- Job: guides and latches an MPO plug (IEC 61754-7) in an optical module, and lets the module's own ferrule float. Datum: centre of the ferrule's mated face, x into the module, mm.
- Plug: needs an opening 8.7 x 5.1, with a key slot 3.1 wide and 0.7 deep on the lower side. It is caught at x -8.3, y ±4.25; its sleeve then locks the catches from outside.
- Metal mouth around it: 12.6 x 8.4 clear, from x -9.9 to 0.3.
- Housing groove: x 0.3 to 1.55, 12.5 wide, 0.6 deep above and below the mouth. Behind it, 8.7 wide and 5.5 high is free up to x 5.9.
- Ferrule: 6.4 x 2.5, with a 7 x 3 shoulder from x 6; it must move 0.1 forward.
- Cable tugs: 50 N outward. Case 0 to 70 °C.
- Many matings; 200,000 pieces a year.

Two spring fingers and a precise port in one piece point to an injection moulding. PBT with 30% glass, V0 grade, is stiff enough to hold the port's shape and still lets the fingers bend.

- The fingers are 0.8 thick, 2.6 wide and 8.6 long from root to catch. Spread by the full catch depth of 0.6, they strain 1.5 x 0.6 x 0.8 / 8.6² = 1.0%.
- Windows in the flange let blades form the backs of the catches, so the tool needs no side slides.
- The flange, 1.1 thick, sits 0.5 deep in the housing's groove, top and bottom.
- A sleeve behind it leaves 0.1 round the ferrule and ends at x 5.9, which gives the 0.1 of float.
- Lead-ins of 0.4 guide plug and key.

The weak spot is the flange behind each finger, a strip 1.2 x 1.1 over a 3.8 opening. At 25 N it sees about 65 MPa, half the cold strength, so it needs a hot pull test.

CAD program (FreeCAD, mm):

```python
"""MPO receptacle."""

import math

import FreeCAD as App
import Part
from FreeCAD import Vector

HALF = 18.35 / 2
CORNER = 0.5
PLAY = 0.05
FIT = 0.1
MOUTH_FLOOR = -0.7
GROOVE = 0.6
AXIS = 3.5
PORT_WIDTH, PORT_HEIGHT, KEY_WIDTH, KEY_DEPTH, PORT_MOUTH, PORT_FLOOR, PORT_WALL = 8.7, 5.1, 3.1, 0.7, -6.6, 0.3, 1
CATCH_X, CATCH_Y, FINGER_TIP, FINGER_Y, FINGER, FINGER_HALF, FINGER_EASE, SLIT = -8.3, 4.25, -9.8, 4.85, 0.8, 1.3, 0.3, 0.6
FLANGE, FLANGE_WIDTH, SLEEVE_WALL, FLOAT, PORT_LEAD, PLASTIC_DRAFT = 1.1, 12.3, 0.9, 0.1, 0.4, 0.5
MT_WIDTH = 6.4
MT_HEIGHT = 2.5
MT_LENGTH = 8
MT_FLANGE = 2


def outline(x, width, height, radius, z):
    """The edges of a rectangle across X, centred at height z, with rounded corners if there is a radius."""
    w, h, r = width / 2, height / 2, radius
    e = r * (1 - math.sqrt(0.5))
    corners = [
        [Vector(x, across, z + up) for across, up in corner]
        for corner in (
            [(w, h - r), (w - e, h - e), (w - r, h)],
            [(r - w, h), (e - w, h - e), (-w, h - r)],
            [(-w, r - h), (e - w, e - h), (r - w, -h)],
            [(w - r, -h), (w - e, e - h), (w, r - h)],
        )
    ]
    edges = []
    for corner, following in zip(corners, corners[1:] + corners[:1]):
        if radius:
            edges.append(Part.Arc(*corner).toShape())
        edges.append(Part.makeLine(corner[-1], following[0]))
    return edges


def block(x, width, height, length, radius=0, taper=0, z=0):
    """A rectangle across X, centred at height z, extruded from x and narrowing by the taper."""
    inset = abs(length) * math.tan(math.radians(taper))
    start = outline(x, width, height, radius, z)
    end = outline(x + length, width - 2 * inset, height - 2 * inset, radius - inset if radius else 0, z)
    faces = [Part.Face(Part.Wire(start)), Part.Face(Part.Wire(end))]
    for near, far in zip(start, end):
        a, b = [vertex.Point for vertex in near.Vertexes]
        c, d = [vertex.Point for vertex in far.Vertexes]
        if isinstance(near.Curve, Part.Circle):
            faces.append(Part.makeLine(a, c).revolve(near.Curve.Center, Vector(1, 0, 0), 90))
        else:
            faces.append(Part.Face(Part.makePolygon([a, b, d, c, a])))
    return Part.makeSolid(Part.makeShell(faces))


MOUTH_ROOF = 2 * AXIS - MOUTH_FLOOR
FINGER_INSIDE = [(CATCH_X - 0.3, CATCH_Y), (CATCH_X, FINGER_Y), (PORT_FLOOR, FINGER_Y + 0.1)]

back = FINGER_Y + FINGER  # the tip is eased, so that it spreads clear of the mouth's wall
points = [
    Vector(x, y, -FINGER_HALF)
    for x, y in [
        (CATCH_X, back),
        (FINGER_TIP, back - FINGER_EASE),
        (FINGER_TIP, FINGER_Y + 0.1),
        (CATCH_X - 0.5, CATCH_Y),
        *FINGER_INSIDE,
        (PORT_FLOOR, back + 0.1),
    ]
]
finger = Part.Face(Part.makePolygon(points + points[:1])).extrude(Vector(0, 0, 2 * FINGER_HALF))
finger = finger.common(
    block(PORT_FLOOR, 2 * HALF, 2 * FINGER_HALF, FINGER_TIP - PORT_FLOOR, taper=PLASTIC_DRAFT)
)

port_length = PORT_FLOOR - PORT_MOUTH
receptacle = block(
    PORT_FLOOR, PORT_WIDTH + 2 * PORT_WALL, MOUTH_ROOF - MOUTH_FLOOR - 2 * FIT, -port_length, 1, PLASTIC_DRAFT
)

# port, key slot and the fingers' openings, widening towards the mouth
spread = port_length * math.tan(math.radians(PLASTIC_DRAFT))
for width, height, radius, z in (
    (PORT_WIDTH, PORT_HEIGHT, CORNER + spread, 0),
    (KEY_WIDTH, PORT_HEIGHT / 2 + KEY_DEPTH, 0, -(PORT_HEIGHT / 2 + KEY_DEPTH) / 2),
    (2 * HALF, 2 * (FINGER_HALF + SLIT), 0, 0),
):
    receptacle = receptacle.cut(
        block(PORT_MOUTH, width + 2 * spread, height + 2 * spread, port_length, radius, PLASTIC_DRAFT, z)
    )

for width, height, z in ((PORT_WIDTH, PORT_HEIGHT, 0), (KEY_WIDTH, PORT_HEIGHT, -KEY_DEPTH)):  # lead-ins for the plug and its key
    receptacle = receptacle.cut(
        block(PORT_MOUTH, width + 2 * PORT_LEAD, height + 2 * PORT_LEAD, 2 * PORT_LEAD, CORNER + PORT_LEAD, 30, z)
    )

# flange, with windows behind the catches
window_inside, window_outside = CATCH_Y - PLAY, FINGER_INSIDE[-1][1]
flange = block(
    PORT_FLOOR, FLANGE_WIDTH, MOUTH_ROOF - MOUTH_FLOOR + 2 * (GROOVE - FIT), FLANGE, CORNER
)
for y in (-window_outside, window_inside):
    flange = flange.cut(
        Part.makeBox(FLANGE, window_outside - window_inside, 2 * FINGER_HALF, Vector(PORT_FLOOR, y, -FINGER_HALF))
    )

# sleeve in which the ferrule floats
sleeve = block(
    PORT_FLOOR + FLANGE,
    MT_WIDTH + 2 * (SLEEVE_WALL + FIT + PLAY),
    MT_HEIGHT + 2 * (SLEEVE_WALL + FIT + PLAY),
    MT_LENGTH - MT_FLANGE - FLOAT - PORT_FLOOR - FLANGE,
    CORNER,
    PLASTIC_DRAFT,
)
bore_spread = MT_LENGTH * math.tan(math.radians(PLASTIC_DRAFT))
bore = block(
    PORT_FLOOR + MT_LENGTH,
    MT_WIDTH + 2 * (FIT + bore_spread),
    MT_HEIGHT + 2 * (FIT + bore_spread),
    -MT_LENGTH,
    taper=PLASTIC_DRAFT,
)

result = (
    receptacle
    .fuse(flange)
    .fuse(finger)
    .fuse(finger.mirror(Vector(0, 0, 0), Vector(0, 1, 0)))
    .fuse(sleeve)
    .cut(bore)
    .removeSplitter()
)
Part.show(result)
```
